A router spindle, built 300 times a year, needs a hollow shaft that takes HSK-F63 holders, turns at up to 26,000 rpm with 14.7 N m and bears 1,000 N sideways at its front face. Behind that face come a 63 mm bore flinger at 1 to 13 mm, 50 mm bore bearings at 26 to 42 and 76 to 92 with a spacer between, an M50x1.5 nut to 113, a rotor sleeve at 115 to 287 (bore 46.3 mm, the last 12 mm 46.0), 40 mm bore bearings at 294 to 324, a 5 mm encoder wheel and an 11 mm M40x1.5 nut. Inside, six gripper segments, 34.8 mm across their hooks, pull forward at 46 mm with 9 kN, a 28 mm spacer is glued in behind them at 52 to 55 mm, the clamping cone's 16 mm collar reaches back to 62 mm, 28 mm disc springs press forward at 177 mm with up to 2.7 kN, and a 14.2 mm drawbar and its 28.5 mm tail nut, both with O-rings, enter from the rear.

Stiffness and true running decide this shaft, not strength. Where the gripper groove thins it to 50 mm outside and 35 inside, the side force gives at most 1,000 × 52 / 9,300 = 5.6 MPa.

It is turned from 16MnCr5, case-hardened and ground. Tool changes wear the taper, and the hooks press on the groove's front flank, so both need a hard skin over a tough core. The threads stay soft, so they do not turn brittle.

Diameters fall from 65 mm at the head to 40 at the tail, so bearings, nuts and rotor all slide on from the rear. The rotor's lands are 46.34 and 46.04 mm: its sleeve passes the smaller freely and grips on both only over the last 12 mm. Bearing seats are 0.01 mm oversize to stay tight at speed.

The bore narrows to 14.2 mm between gripper and springs, which guides the drawbar and forms the spring shoulder. Both O-ring bores open through 15° lead-ins. Twelve M3 threads in the front face take balancing screws.

The model, in FreeCAD:

```python
"""Shaft."""

import FreeCAD as App
import Part
from FreeCAD import Vector
from math import cos, radians, sin, tan

EDGE = 0.3  # edges and hole mouths that a hand meets are broken so far; milled and drilled ones are drawn square
FACE_AT = -117
FLINGER_AT = -116
FLINGER_L = 12
BALANCE_R = 27.25
HSK_FACE, HSK_D, HSK_GAUGE, HSK_L, HSK_TAPER, MOUTH_D = 63, 38, 5, 25, 9.98, 43
FRONT_BORE, FRONT_WIDTH = 50, 16
REAR_BORE, REAR_WIDTH = 40, 15
HEAD_D = 65
HEAD_L = 26
SPACER_L = 34
FRONT_NUT_L = 21
REAR_NUT_L = 11
FRONT_AT = FACE_AT + HEAD_L
SPACER_AT = FRONT_AT + FRONT_WIDTH
FRONT_NUT_AT = SPACER_AT + SPACER_L + FRONT_WIDTH
SHIELD_AT = 174
SLIDER_LIP = 3
SHIELD_L = SLIDER_LIP + 2 * REAR_WIDTH
REAR_AT, WHEEL_AT, WHEEL_L = SHIELD_AT + SLIDER_LIP, SHIELD_AT + SHIELD_L, 5
SHAFT_END_AT = WHEEL_AT + WHEEL_L + REAR_NUT_L
CARRIER_AT = -2
CARRIER_L = 172
FRONT_LAND, REAR_LAND, LAND_L = 46.3, 46, 12
HOOK_Z = 46
HOOK_L = 6
WEB_Z = 62
HOOK_D = 34.8
COLLAR_D = 16
GUIDE_D = 28
GUIDE_T = 3
DRAWBAR_D = 14.2
STACK_BORE = 28.5
DISCS = 80
DISC_FITTED = 1.8
LEAD_IN, LEAD_IN_L, LEAD_IN_R = 15, 3, 1  # slope, length and edges of the mouths for drawbar and tail seals, ISO 3601-2
TAIL_AT = 204
STACK_AT = TAIL_AT - DISCS * DISC_FITTED
AFT = Vector(0, 0, 1)


def tapped(places, d, pitch, length):
    return [(places, d - pitch, length + 3 * pitch), (places, d, length)]


def polar(r, angle, z=0):
    return Vector(r * cos(radians(angle)), r * sin(radians(angle)), z)


def circle(r, count, z, start=0):
    return [polar(r, start + 360 * k / count, z) for k in range(count)]


def taper(z):
    return HSK_D - (z - HSK_GAUGE) / HSK_TAPER, z


def groove(d, floor, z, width):
    return [(d, z), (floor, z), (floor, z + width), (d, z + width)]


def lead_in(d, z):
    """The sloped rear mouth of a bore that an O-ring is pushed into."""
    return [(d, z - LEAD_IN_L, -LEAD_IN_R), (d + 2 * LEAD_IN_L * tan(radians(LEAD_IN)), z, -LEAD_IN_R)]


def turned(outside, inside):
    """Revolves two rows of corners, each (diameter, z) or (diameter, z, chamfer), front to rear; a negative chamfer is a radius."""
    corners = outside + inside[::-1]
    points = [Vector(d / 2, 0, z) for d, z, *_ in corners]
    path = []
    for k, (d, z, *size) in enumerate(corners):
        point = points[k]
        back = (points[k - 1] - point).normalize()
        ahead = (points[(k + 1) % len(points)] - point).normalize()
        if not size:
            path.append((point, [], point))
        elif size[0] > 0:
            start, end = point + back * size[0], point + ahead * size[0]
            path.append((start, [Part.makeLine(start, end)], end))
        else:
            r, half = -size[0], back.getAngle(ahead) / 2
            start, end = point + back * (r / tan(half)), point + ahead * (r / tan(half))
            middle = point + (back + ahead).normalize() * (r / sin(half) - r)
            path.append((start, [Part.Arc(start, middle, end).toShape()], end))
    edges = []
    for (_, blunt, end), (start, _, _) in zip(path, path[1:] + path[:1]):
        edges += blunt + [Part.makeLine(end, start)]
    section = Part.Face(Part.Wire(edges))
    return section.revolve(Vector(0, 0, 0), AFT, 360)


def drill(shape, features):
    return shape.cut([Part.makeCylinder(d / 2, depth, place, AFT) for places, d, depth in features for place in places])


FLINGER_SEAT, LAND_GRIP, BEARING_GRIP = HSK_FACE + 0.04, 0.04, 0.01  # fits that stay tight at top speed
UNDERCUT, RELIEF = 0.6, 2.4  # run-outs for the wheel and the thread tool
ROOT_R = 0.6
SHAFT_L, CARRIER_Z, REAR_Z, STACK_Z = (at - FACE_AT for at in (SHAFT_END_AT, CARRIER_AT, REAR_AT, STACK_AT))
FLINGER_Z, HEEL_Z = FLINGER_AT + FLINGER_L - FACE_AT, HOOK_Z + HOOK_L
FRONT_THREAD = (FRONT_NUT_AT - FACE_AT + 1.5, FRONT_NUT_AT - FACE_AT + FRONT_NUT_L - 1)  # M50x1.5, for the lock nut
REAR_THREAD = (WHEEL_AT + WHEEL_L - FACE_AT + 2, SHAFT_L)  # M40x1.5, for the lock nut
SHAFT_HOLES = [*tapped(circle(BALANCE_R, 12, 0, 15), 3, 0.5, 6), (circle(BALANCE_R, 2, 0), 4, 6)]


def journal(bore, shoulder, thread_from):
    seat = bore + BEARING_GRIP
    return [(bore - UNDERCUT, shoulder, -ROOT_R), (bore - UNDERCUT, shoulder + 2), (seat, shoulder + 2),
            (seat, thread_from - 3), (bore - RELIEF, thread_from - 3, -ROOT_R), (bore - RELIEF, thread_from, -ROOT_R),
            (bore, thread_from)]


front, rear, step, end = FRONT_LAND + LAND_GRIP, REAR_LAND + LAND_GRIP, CARRIER_Z + LAND_L, CARRIER_Z + CARRIER_L
shaft = turned(
    [(FLINGER_SEAT, 0, 0.3), (FLINGER_SEAT, FLINGER_Z), (HEAD_D, FLINGER_Z), (HEAD_D, HEAD_L, 2),
     *journal(FRONT_BORE, HEAD_L, FRONT_THREAD[0]), (FRONT_BORE, FRONT_THREAD[1] - 1), (48, FRONT_THREAD[1]), (48, CARRIER_Z),
     (front, CARRIER_Z), (front, step), (rear, step + 1), (rear, end), (45.5, end + 1), (45.5, REAR_Z),
     *journal(REAR_BORE, REAR_Z, REAR_THREAD[0]), (REAR_BORE, SHAFT_L, 1)],
    [(MOUTH_D, 0), taper(1.4), taper(HSK_L), (37, HSK_L), (37, HSK_L + 2.5), (30, HSK_L + 2.5),
     *groove(30, HOOK_D + 0.2, HOOK_Z, HOOK_L)[:3], *groove(COLLAR_D + 1, GUIDE_D, HEEL_Z, GUIDE_T)[1:], (COLLAR_D + 1, WEB_Z),
     (DRAWBAR_D, WEB_Z, EDGE), *lead_in(DRAWBAR_D, STACK_Z), (STACK_BORE, STACK_Z), *lead_in(STACK_BORE, SHAFT_L)])
shaft = drill(shaft, SHAFT_HOLES)

result = shaft
Part.show(result)
```
